The hub of this drive wheel stays on the motor when the tyre is changed. Zero is the tyre's middle plane, plus toward the carrier's leg.

Inside run two bearings of 150 outside diameter, 16 wide, from −13.5 and from 7; their outer rings turn with the hub, held by a 2.5 mm snap ring at the motor side. A 150 × 10 shaft seal fills −27 to −17. A fixed pinion axis, 60 mm off centre, carries 12 teeth, module 2, shift 0.35, from 28 on, and drives you at 6:1.

The tyre's rim slides on from the minus side, with bores of 174 mm up to −8 and 177 up to 37, a face at −27 and eight M6 screws on Ø162. The leg's face is at 51; a V-ring VL-160, carried on your part, seals against it.

Load 6,250 N, torque 394 N m in a skid, wet floors. 40,000 a year.

The pinion fixes the teeth: 6 × 12 = 72 internal, module 2. Their root is 149.8 mm and the bearing bore 149.97, so a broach can pass straight through, and the teeth's ends at 23 make the shoulder for the second bearing. The bore is a tight fit because the outer rings turn.

I turn the part from a rolled C45 ring, which wastes less than bar. C45 lets the teeth be induction hardened while the rest stays soft enough for eight tapped holes.

Outside are two short lands, 173.9 and 176.9 mm, with a 160 mm waist between. The step lets the rim pass freely until it is nearly home, and a 10 mm taper straightens a rim that comes on askew. The waist still leaves 5 mm round the bearing bore, and the V-ring's 160 mm seat leaves 5.1 mm behind the tooth roots. At the leg's end a 184 mm band covers a groove for the V-ring and stops 1 mm from the leg.

CAD program (FreeCAD, mm):

```python
"""Toothed sleeve."""

import math
import FreeCAD as App
import Part
from FreeCAD import Vector

RIM_BORES = (174, 177)
WHEEL_PCD = 162
WHEEL_SCREWS = 8
BAND_D, BAND_Z = 184, (39, 50)
SLEEVE_Z, LAND_D = -27, [bore - 0.1 for bore in RIM_BORES]
LAND_LEAD = 10  # taper that rights a rim which comes on askew
WAIST_D, WAIST_Z = 160, (-9, 32)
WHEEL_BEARING, WHEEL_BEARING_Z = (120, 150, 16), (-13.5, 7)  # 61824
WHEEL_SEAT_D = WHEEL_BEARING[1] - 0.03  # N7, as the outer rings turn
RING_TEETH_Z = WHEEL_BEARING_Z[1] + WHEEL_BEARING[2]
SNAP_GROOVE_D, SNAP_T = 153, 2.5
SNAP_GROOVE_Z = (WHEEL_BEARING_Z[0] - SNAP_T - 0.1, WHEEL_BEARING_Z[0])
RING_END_Z, RING_RELIEF_D = 46, 152
V_SEAT_D, V_GROOVE_D, V_SEAT_Z = 160, 177, (43, 49)  # for a V-ring VL-160, 8 wide as fitted
PRESSURE_ANGLE, BACKLASH = 20, 0.08
RING = (2, 72, 0.35, 142)
RING_ROOT_D = 149.8
THREADS = {3: (0.5, 3.4), 4: (0.7, 4.5), 5: (0.8, 5.5), 6: (1, 6.6), 8: (1.25, 9)}
WHEEL_TAP = (6, 13.5, 16.5)


def polar(radius, angle, z=0):
    return Vector(radius * math.cos(math.radians(angle)), radius * math.sin(math.radians(angle)), z)


def lean(height, angle):
    return height * math.tan(math.radians(angle))


def tap_drill(size):
    return round(size - THREADS[size][0] + 1e-6, 1)


WHEEL_HOLES = [polar(WHEEL_PCD / 2, 360 / WHEEL_SCREWS * k, SLEEVE_Z) for k in range(WHEEL_SCREWS)]


def sink(d, depth):
    """A round hole upward from the origin."""
    return Part.makeCylinder(d / 2, depth)


def lead_in(d, size):
    """A 45 degree chamfer at the mouth of a hole."""
    return Part.makeCone(d / 2 + size, d / 2 - 0.2, size + 0.2)


def tapped(size, thread, drilled):
    hole = sink(size, thread).fuse(sink(tap_drill(size), drilled))
    return hole.fuse(lead_in(size, 0.3)).removeSplitter()


def turned(points):
    """Revolves an outline of (diameter, z) about Z."""
    corners = [Vector(d / 2, 0, z) for d, z in points]
    section = Part.Face(Part.makePolygon(corners + corners[:1]))
    return section.revolve(Vector(0, 0, 0), Vector(0, 0, 1), 360)


def repeated(edges, count, z):
    """The face inside count copies of a tooth's edges."""
    wire = Part.Wire([edge.rotated(Vector(0, 0, 0), Vector(0, 0, 1), 360 / count * k) for k in range(count) for edge in edges])
    return Part.Face(wire).translated(Vector(0, 0, z))


def flank(gear, inner_d, outer_d, thinning):
    """(radius, half angle) up the involute flank of a tooth."""
    module, teeth, shift, _ = gear
    pressure = math.radians(PRESSURE_ANGLE)
    base = module * teeth / 2 * math.cos(pressure)
    half = (math.pi / 2 + 2 * shift * math.tan(pressure) - thinning / module) / teeth + math.tan(pressure) - pressure
    first, last = (math.sqrt(max(d / 2 / base, 1) ** 2 - 1) for d in (inner_d, outer_d))
    rolls = [first + (last - first) * k / 5 for k in range(6)]
    return [(base * math.hypot(1, t), math.degrees(half - t + math.atan(t))) for t in rolls]


RING_FLANK = flank(RING, RING[3], RING_ROOT_D, -BACKLASH)


def ring_outline(z):
    """The room inside the ring gear, with a tooth gap on +X."""
    pitch, side = 360 / RING[1], [RING_FLANK[k] for k in (0, 2, 5)]
    rise = [polar(r, -a) for r, a in side]
    fall = [polar(r, a) for r, a in side[::-1]]
    gap = [
        Part.Arc(*rise).toShape(),
        Part.LineSegment(rise[-1], fall[0]).toShape(),
        Part.Arc(*fall).toShape(),
        Part.LineSegment(fall[-1], polar(side[0][0], pitch - side[0][1])).toShape(),
    ]
    return repeated(gap, RING[1], z)


def sleeve_outside():
    """(diameter, z) from the rim's end to the leg's: two lands for the rim, a waist, and the band that shows."""
    rises = [lean((land - WAIST_D) / 2, 50) for land in LAND_D]
    return [(LAND_D[0] - 2, SLEEVE_Z), (LAND_D[0], SLEEVE_Z + LAND_LEAD), (LAND_D[0], WAIST_Z[0]), (WAIST_D, WAIST_Z[0] + rises[0]),
            (WAIST_D, WAIST_Z[1] - rises[1]), (LAND_D[1], WAIST_Z[1]), (LAND_D[1], BAND_Z[0]), (BAND_D, BAND_Z[0]),
            (BAND_D, BAND_Z[1] - 0.5), (BAND_D - 1, BAND_Z[1])]


def sleeve_mouth():
    """(diameter, z) from the band's end in to the teeth, before the V-ring's groove is cut."""
    return [(V_GROOVE_D + 1, BAND_Z[1]), (V_GROOVE_D, BAND_Z[1] - 0.5), (V_GROOVE_D, V_SEAT_Z[1]), (RING_RELIEF_D, V_SEAT_Z[1]), (RING_RELIEF_D, RING_END_Z)]


bore, (outer, inner), (floor, top) = WHEEL_SEAT_D, SNAP_GROOVE_Z, V_SEAT_Z
# teeth, bearing bore, and the grooves of snap ring and V-ring
sleeve = turned([*sleeve_outside(), *sleeve_mouth(), (RING[3] - 1, RING_END_Z), (RING[3] - 1, RING_TEETH_Z), (bore, RING_TEETH_Z), (bore, inner),
                 (SNAP_GROOVE_D, inner), (SNAP_GROOVE_D, outer), (bore, outer), (bore, SLEEVE_Z + 1), (bore + 1.2, SLEEVE_Z)])
sleeve = sleeve.cut(turned([(V_SEAT_D - 1, top), (V_SEAT_D, top - 0.5), (V_SEAT_D, floor), (V_GROOVE_D, floor), (V_GROOVE_D, top)]))
sleeve = sleeve.cut(ring_outline(RING_TEETH_Z).extrude(Vector(0, 0, RING_END_Z - RING_TEETH_Z)))
wheel_hole = tapped(*WHEEL_TAP)
sleeve = sleeve.cut([wheel_hole.translated(place) for place in WHEEL_HOLES])

result = sleeve.removeSplitter()
Part.show(result)
```
